Behind the motor of a robot joint, the rotor's rear bearing needs a support that also carries brake and encoder parts. Datum is the housing's seat face, z up toward the lid. Below it the housing has a 72 mm register bore, above it a round room of 112 mm. The bearing, 37 mm outside, lies from z = -2 to 5, and a rotating hub 31 mm across begins at z = 6.2. Three M3 standoffs go into the housing on a 96 mm circle at 60°, 180° and 300°. A brake solenoid with an M8 neck, 6 mm long, stands at radius 31 mm, 120°; its pin takes 55 N sideways. An encoder head sits at radius 26 mm, 240°, on two M2 screws 10 mm apart; both mount at z = 7. The shaft turns at 3,030 rev/min. 60 a year.

What matters most is that the bearing runs true to the housing. So the 71.96 mm register and the 37.03 mm bearing seat are turned in one chucking, from 6061 bar. The bearing is set in retaining compound, which fills the small gap; the price is that it needs heat to come out.

The disc is 104 mm across, enough to surround the standoff holes, and leaves 4 mm to the wall of the room. It is 7 mm thick at its rim. Inside the register it reaches 2 mm deeper, which centres it and makes the tapped M8 hole 9 mm long. The solenoid's neck fills 6 mm of that, ample for 55 N at the pin.

Above the bearing a lip remains, with 0.2 mm of clearance and a 32 mm opening for the 31 mm hub. The standoffs pass through 3.4 mm holes and clamp the plate as they are screwed in, so it needs no screws of its own.

The model, in build123d:

```python
"""Large bearing plate. The housing's seat face, the brief's datum, lies at z = 88 here."""

import math
from dataclasses import dataclass
from types import SimpleNamespace as Sizes
from build123d import *

PITCH = {2: 0.4, 3: 0.5, 4: 0.7, 5: 0.8, 6: 1.0, 8: 1.25, 10: 1.5, 12: 1.75, 16: 1.5}  # M16 is the fine thread of the cable glands
CORE = {2: 1.6, 3: 2.5, 4: 3.3, 5: 4.2, 6: 5.0, 8: 6.8, 10: 8.5, 12: 10.2, 16: 14.5}
CLEAR = {2: 2.4, 3: 3.4, 4: 4.5, 5: 5.5, 6: 6.6, 8: 9, 10: 11, 12: 13}
SLIP = 0.04
LEAD = 0.5
LARGE_PORT = Sizes(name="Large", d=120, seat=117, bore=88, throat=74, room=101, recess=66, depth=11)
PLUGS = {"tube power": (-3, 24.5, 0), "tube data": (6, 23, 90), "port power": (24, 10, -90), "port data": (24, -14, -90), "motor": (24, -1.5, -90),
         "brake": (-22, 11, 60), "motor encoder": (-23, -9, 90), "output encoder": (-15, -24, -30), "thermistor": (25, -15, 90)}  # on the small board: x, y, angle
LARGE = Sizes(
    name="Large", port=LARGE_PORT, axis=63.5, reach=74.5, neck=110, blend=10, rim=108, top=139, crown=12, room=112, core=104, pocket=36,
    collar=111, floor=-3, tube=20, tube_bore=16,
    gear=25, gear_d=110, spline_d=85, spline=(6, 16), cross=(18, 36.7), race=89, cup=64, brim=88, web=40, o_ring=68,
    gear_circle=102, gear_screws=12, gear_m=4, gear_screw=30, out_circle=77, out_screws=16, out_screw=25, out_thread=7,
    bearing="6805", journal=25, inner_ring=28.8, bearing_d=37, bearing_w=7, front=42, rear=86, shaft_bore=21, hub_groove=23.9, hub_clip=1.2, lip=32, seal_w=4,
    stator=70, stator_bore=44, stack=(54, 74), winding=4, rotor_seat=33, motor_way=9,
    star=(79.5, 81.3), star_seat=28, star_root=54, star_tip=68, groove=26.6, clip=1.5, washer=46, washer_t=0.6, washer_h=1.2, washer_free=2.1, shim=40,
    seat=88, plate=95, plate_d=104, post_circle=96, disc=42, solenoid=16, solenoid_h=16, solenoid_m=8, plunger=5, plunger_r=31,
    board=106, board_flat=46, board_hole=16, guide=44, spread=1.55, wire=2.2, phase=2.2, pin_pitch=3.5,
    plugs={**PLUGS, "motor": (17.5, -1.5, -90), "wrist power": (-23.5, -17.5, 0)})
POST_ANGLE = 60
SOLENOID_ANGLE = 120
HEAD_ANGLE = 240
SET_SCREW = 3  # thread and length
HEAD = Sizes(w=16, l=8, h=6, pitch=10, nose=3.3, gap=0.7)  # encoder read head
FLIP = Rot(180, 0, 0)


def spots(points, z=0, down=False):
    return [Pos(x, y, z) * (FLIP if down else Pos()) for x, y in points]


def circle(count, d, z, start=0, down=False):
    return [Rot(0, 0, start + 360 * k / count) * place for k in range(count) for place in spots([(d / 2, 0)], z, down)]


@dataclass
class Holes:
    """Like holes. Each place is a mouth with z pointing out of the piece; depth is that of the full diameter."""
    places: list
    d: float
    depth: float
    point: bool = False
    flat: bool = False
    ream: bool = False
    tap: float = 0
    thread: float = 0
    sink: float = 0
    pitch: float = 0


def tapped(places, m, thread, blind=True, pitch=0):
    return Holes(places, m - pitch if pitch else CORE[m], thread + 3 * PITCH[m] * blind, point=blind, tap=m, thread=thread, pitch=pitch)


def drill(patterns):
    """Cuts the holes in the part that is being built."""
    for h in patterns:
        r, mouth = h.d / 2, (h.tap or h.d) / 2
        wall = [(h.sink / 2, 0), (mouth, mouth - h.sink / 2)] if h.sink else [(mouth, 0)]
        if h.tap and h.point:
            wall += [(mouth, -h.thread), (r, -h.thread)]
        wall += [(r, -h.depth), (0, -h.depth - 0.6 * r)] if h.point else [(mouth, -h.depth), (0, -h.depth)]
        tool = Solid.revolve(Face(Wire.make_polygon([(x, 0, z) for x, z in [(0, 0.2), (wall[0][0], 0.2), *wall[not h.sink:]]])), 360, Axis.Z)
        with Locations(*h.places):
            add(tool, mode=Mode.SUBTRACT)


def outline(points, plane=Plane.XY):
    """A closed sketch through (x, y) corners; a third number rounds the corner, or chamfers it if negative."""
    points = [p for p, before in zip(points, [points[-1], *points]) if math.dist(p[:2], before[:2]) > 1e-6]
    with BuildSketch(plane) as sketch:
        with BuildLine():
            Polyline([p[:2] for p in points], close=True)
        make_face()
        for x, y, size in (p for p in points if len(p) == 3):
            corner = sketch.vertices().sort_by_distance((x, y, 0))[0]
            fillet(corner, size) if size > 0 else chamfer(corner, -size)
    return sketch.sketch


def section(profile):
    """The half section of a round piece from (diameter, z) corners."""
    return outline([(p[0] / 2, *p[1:]) for p in profile], Plane.XZ)


def turn(profile, mode=Mode.ADD):
    revolve(section(profile), Axis.Z, mode=mode)


def posts(j, z):
    return circle(3, j.post_circle, z, POST_ANGLE)


def solenoid_place(j):
    return circle(1, 2 * j.plunger_r, j.plate, SOLENOID_ANGLE)[0]


def head_place(j):
    return circle(1, j.disc + 2 + HEAD.l, j.plate, HEAD_ANGLE)[0]


def head_screws(z):
    return spots([(0, -HEAD.pitch / 2), (0, HEAD.pitch / 2)], z)


def bearing_plate_profile(j):
    register, seat, floor = j.stator + 2 - SLIP, j.bearing_d + 0.03, j.rear + j.bearing_w + 0.2  # the bearing is set in retaining compound
    way = j.journal + 2 * SET_SCREW + 1
    return [(seat, j.rear, -LEAD), (register, j.rear, -LEAD), (register, j.seat), (j.plate_d, j.seat), (j.plate_d, j.plate, -0.3), (way, j.plate), (way, floor), (seat, floor)]


def bearing_plate_holes(j):
    return [Holes(posts(j, j.plate), CLEAR[3], j.plate - j.seat), tapped([solenoid_place(j)], j.solenoid_m, j.plate - j.rear, blind=False),
            tapped([head_place(j) * s for s in head_screws(0)], 2, j.plate - j.rear, blind=False)]


j = LARGE
profile = bearing_plate_profile(j)
holes = bearing_plate_holes(j)

with BuildPart() as piece:
    turn(profile)
    drill(holes)

result = piece.part
```
